The removable cover of a motor housing leans against a hopper's front wall like a lean-to roof. Water and dust run down the wall and must not get in behind the cover's top edge. 50 parts a year are needed to close that joint.

Take as zero the line where the cover's outer face, extended, meets the wall.

1. The cover slopes down from the wall at 50 degrees and is 550 mm long. Its top edge stops 5.6 mm short of the zero line, measured down the slope.
2. To come off, it slides down the slope first. It has to go back the same way, with no seal to replace.
3. From 3 mm above zero a control box hangs in front of the wall, leaving a 2 mm gap behind it.
4. From 13.4 mm above zero the wall has a cable hole and the box's feet. From 13 mm the cable's rubber grommet fills the gap between box and wall.
5. The wall is stainless sheet and may be welded.

The joint must slide open and needs no sealant, so I lap it like roof flashing. The strip is fixed to the wall and the cover tucks under it.

It is one strip of 1.5 mm 304, laser-cut to 550 mm and folded once. It goes behind the control box with 0.5 mm to spare, and being the wall's own material it welds on without a coating.

The upper leg lies on the wall and is 9 mm high. Its top edge is welded watertight along all 550 mm, or water would run down behind the strip and in past the cover. The fold lies 1.6 mm above zero, so the leg ends at 10.6 mm and leaves 2.4 mm under the grommet for a bead of about 1.5 mm. A 13 mm leg would end at 14.6 mm, 1.2 mm past the cable hole's lower edge, with no room for the bead. The lower leg follows the cover's slope for 15 mm. As the cover's edge starts 5.6 mm down, they overlap by about 8 mm, and water from the wall lands well out on the cover.

The lower leg stands 1 mm off the cover's face, so that the cover is sure to slide in. A fold that is 1 degree out, as is usual on a press brake, moves the leg's tip by 15 x tan 1° = 0.26 mm, which would close a gap of 0.2 mm. What runs down the wall still drops off the strip onto the cover, below its top edge.

The part in FreeCAD (millimetres):

```python
"""Drip strip."""

import math
import FreeCAD as App
import Part
from FreeCAD import Vector

T = 1.5
BEND_R = 2
LENGTH = 550
HALF = LENGTH / 2
HOUSING, KNEE, ROOF_ANGLE, DRIP = 160, 642, 50, 15
ROOF_TOP = KNEE + HOUSING * math.tan(math.radians(ROOF_ANGLE))
ROOF_DOWN = Vector(0, -math.cos(math.radians(ROOF_ANGLE)), -math.sin(math.radians(ROOF_ANGLE)))
COVER_T = 2  # the cover's sheet
COVER_PROUD = COVER_T - T


def cos(degrees):
    return math.cos(math.radians(degrees))


def sin(degrees):
    return math.sin(math.radians(degrees))


def make_drip_strip():
    """The cover's top edge tucks under it. The wall's face is y = 0, and the brief's zero line lies at z = 833.5."""
    root = ROOF_TOP + (COVER_PROUD + 1) / cos(ROOF_ANGLE)  # 1 mm clear of the cover, as the fold may be a degree out
    bend = 90 - ROOF_ANGLE
    outer_r = BEND_R + T
    centre = Vector(-HALF, -outer_r, root + outer_r * math.tan(math.radians(bend / 2)))

    def on_bend(radius, degrees):
        return centre + Vector(0, radius * cos(degrees), radius * sin(degrees))

    under_tip = Vector(-HALF, 0, root) + ROOF_DOWN * DRIP
    upper_tip = under_tip + Vector(0, -sin(ROOF_ANGLE), cos(ROOF_ANGLE)) * T
    wall_top = Vector(-HALF, 0, root + 9)  # the top edge is welded watertight to the wall
    front_top = Vector(-HALF, -T, root + 9)

    section = Part.Wire([
        Part.LineSegment(under_tip, on_bend(outer_r, -bend)).toShape(),
        Part.Arc(on_bend(outer_r, -bend), on_bend(outer_r, -bend / 2), on_bend(outer_r, 0)).toShape(),
        Part.LineSegment(on_bend(outer_r, 0), wall_top).toShape(),
        Part.LineSegment(wall_top, front_top).toShape(),
        Part.LineSegment(front_top, on_bend(BEND_R, 0)).toShape(),
        Part.Arc(on_bend(BEND_R, 0), on_bend(BEND_R, -bend / 2), on_bend(BEND_R, -bend)).toShape(),
        Part.LineSegment(on_bend(BEND_R, -bend), upper_tip).toShape(),
        Part.LineSegment(upper_tip, under_tip).toShape(),
    ])
    return Part.Face(section).extrude(Vector(LENGTH, 0, 0))


result = make_drip_strip()
Part.show(result)
```
